- Job: give lift inside the flooded right wing of an underwater scooter, filling as much of it as possible. 10,000 a year.
- Datum: X outward from the centre plane, Y aft, Z up.
- The wing's two shells meet at Z = 165 - 0.445 (X - 46) from X = 62 outward; inward of that the line rounds off, to Z = 163.3 at X = 45.5. Free room is 16.5 mm above that line and 18 mm below it, 17 mm near the front edge.
- Front edge: Y = 11 - 0.231 (195 - X). Rear edge: Y = 101. Walls are 3.5 mm.
- Inner end: X = 45. Outer end: a pod of radius 55 about X 195, Z 55, lying along Y.
- Screw columns about 10 mm across stand at X, Y = 72, 7; 72, 80; 148, 19; 160, 80. Locating ribs line the rim at X = 60 and 110 in front, and 70, 120 and 160 behind.
- Three motor wires run from X 72, Y 45 to X 180, Y 22, with a plug 12 mm across that must not rattle. They are laid in from above.
- Sea water at 0.5 MPa.

The part must be light, keep its volume at 0.5 MPa and go in without fasteners. Rigid closed-cell polyurethane, foamed in a mould to a shut skin at 130 g/l, crushes at 1.5 MPa, which leaves a factor of three.

I don't copy the wing's curved skin. Straight-sided sections with rounded corners, 34 mm high, run from X 45.5 to 192 and stay clear of both shells. The outer end is hollowed to radius 56, so it sits over the pod with 1 mm to spare.

Openings for the four screw columns key the float in place once the shells close. Slots clear the locating ribs.

The wires lie in a groove open at the top. Its floor is 10.8 mm wide and its sides lean outward, so the 12 mm plug drops in and wedges before it reaches the bottom. A wider pocket at each end leaves the wires room to bend.

The part in build123d (millimetres):

```python
"""Right float."""

import math
from build123d import *

SIDES = (1, -1)
draft = 0.7
span, height = 500, 209
wall = 3
pod_r = 55
pod_x, pod_z = span / 2 - pod_r, pod_r
pod_front, pod_waist, pod_rear = 2, 70, 104
droop, lead_sweep = 24, 13
wing_above = 21
wing_crown = 4
lead_at_pod = 11
trail_y = 101
nose_y = -55
tail_y = 141
seam_z, seam_bend = 165, 16
deck_z = 134
fall = math.tan(math.radians(droop))
wing_top_at_pod = pod_z + (pod_r + wing_crown) / math.cos(math.radians(droop))
seam_x = pod_x - (seam_z - wing_top_at_pod + wing_above) / fall
well_d = 6.6
shell_screws = [(72, 7), (72, 80), (148, 19), (160, 80)]
lead_tabs, trail_tabs = (60, 110), (70, 120, 160)
float_root = 45.5
float_tip = pod_x - 3
float_above = 16.2
float_below = 17.8
float_margin = 4.4
box_y, box_z = 49, deck_z + wall
gland_z = 20
strut_wire_z = 21.2


def turned(*profile):
    """Points (radius, z) turned about Z."""
    return Solid.revolve(Face(Wire.make_polygon([(r, 0, z) for r, z in profile])), 360, Axis.Z)


def rod(start, end, d, taper=0.0):
    """A round of diameter d at its start, narrowing by taper degrees toward its end."""
    way = Vector(end) - Vector(start)
    at, less = Plane(start, z_dir=way), way.length * math.tan(math.radians(taper))
    return Solid.make_cone(d / 2, d / 2 - less, way.length, at) if taper else Solid.make_cylinder(d / 2, way.length, at)


def post(at, z0, z1, d, taper=0.0):
    return rod((*at, z0), (*at, z1), d, taper)


def slab(w, l, r, z0, z1, taper=0.0, at=(0, 0)):
    """A rounded rectangle, w by l at z0, narrowing by taper degrees toward z1."""
    with BuildPart() as block:
        with BuildSketch(Plane((*at, z0), (1, 0, 0), (0, 0, 1 if z1 > z0 else -1))):
            RectangleRounded(w, l, r)
        extrude(amount=abs(z1 - z0), taper=taper)
    return block.solid()


def rib(a, b, root, z0, z1, taper=draft):
    """A drafted wall from a to b, as thick as root at z0."""
    way, less = Vector(b) - Vector(a), abs(z1 - z0) * math.tan(math.radians(taper))
    across = way.cross(Vector(0, 0, z1 - z0)).normalized()
    return Solid.make_wedge(way.length, abs(z1 - z0), root, less, less, way.length - less, root - less, Plane(Vector(*a, z0) - across * root / 2, way, across))


def drafted(r, run):
    return r + run * math.tan(math.radians(draft))


def ease(v, k):
    """0 up to -k, v from k on, and a parabola between."""
    return max(v, 0) if abs(v) >= k else (v + k) ** 2 / (4 * k)


def seam(x):
    return seam_z - fall * ease(abs(x) - seam_x, seam_bend)


def lead(x):
    return lead_at_pod - (pod_x - abs(x)) * math.tan(math.radians(lead_sweep))


def thruster(side):
    """Z runs aft along the propeller's axis, X points up."""
    return Plane((side * pod_x, 0, pod_z), x_dir=(0, 0, 1), z_dir=(0, 1, 0))


def pod_body(side, r=pod_r, ends=(pod_front, pod_rear), way=-1):
    """The pod's barrel; with way = 1 a bore, which is narrowest at the waist."""
    return thruster(side) * Rot(0, 0, 210) * turned((0, ends[0]), *((drafted(r, way * abs(z - pod_waist)), z) for z in (ends[0], pod_waist, ends[1])), (0, ends[1]))


def rim_tabs():
    """Ribs inside the lower shell's rim, whose tips locate the upper shell: (x, y of the rim, way inward)."""
    return [(s * x, lead(x), 1) for x in lead_tabs for s in SIDES] + [(s * x, trail_y, -1) for x in trail_tabs for s in SIDES] + [(0, nose_y, 1), (0, tail_y, -1)]


def wing_wire(x):
    """y and z of the middle phase wire on its way through the wing."""
    share = (abs(x) - 72) / (pod_x - 15 - 72)
    return box_y - 4 + share * (strut_wire_z + 5 - box_y), seam(x) + 4 + 6.5 * share


def float_rooms(side):
    """What a wing's float leaves free: the shells' bosses and tabs, and the phase wires' way: a pocket at each end, and a groove which grips their plug."""
    with BuildPart() as groove:
        for x in (float_root - 1, pod_x - 20):
            with BuildSketch(Plane.YZ.offset(side * x)):
                y, z = wing_wire(x)[0], seam_z - fall * (x - seam_x) - (13 if x < 99 else -4)
                Polygon((y - 5.4, z), (y + 5.4, z), (y + 7.4, z + 40), (y - 7.4, z + 40), align=None)
        loft(ruled=True)
    tabs = [rib((x, y - 9), (x, y + 9), 3, seam(x) - 24, height, -1) for x, y, _ in rim_tabs() if side * x > 0]
    pockets = [slab(34, 18, 4, box_z + gland_z - 7, height, -1, (side * float_root, box_y - 1)), slab(44, 50, 4, pod_z, height, -1, (side * float_tip, strut_wire_z - 13))]
    return [groove.solid(), *tabs, *pockets, *(post((side * x, y), seam(x) - 24, height, well_d + 3.6, -1.5) for x, y in shell_screws)]


side = 1

rows = []
for x, margin in ((float_root, float_margin - 1), (seam_x + seam_bend, float_margin), (float_tip, float_margin)):
    front, rear, top, bottom = lead(x) + margin, trail_y - margin, seam(x) + float_above, seam(x) - float_below
    face = Face(Wire.make_polygon([(side * x, front, bottom + 1.3), (side * x, rear, bottom), (side * x, rear, top), (side * x, front, top)]))
    for y, z, radius in ((front, top, 17), (front, bottom, 14), (rear, top, 13), (rear, bottom, 13)):
        face = face.fillet_2d(radius, [face.vertices().sort_by_distance((side * x, y, z))[0]])
    rows.append(face.outer_wire())
with BuildPart() as core:
    add(Solid.make_loft(rows, ruled=True))
    add(pod_body(side, pod_r + 1), mode=Mode.SUBTRACT)
    add(float_rooms(side), mode=Mode.SUBTRACT)

result = core.part
```
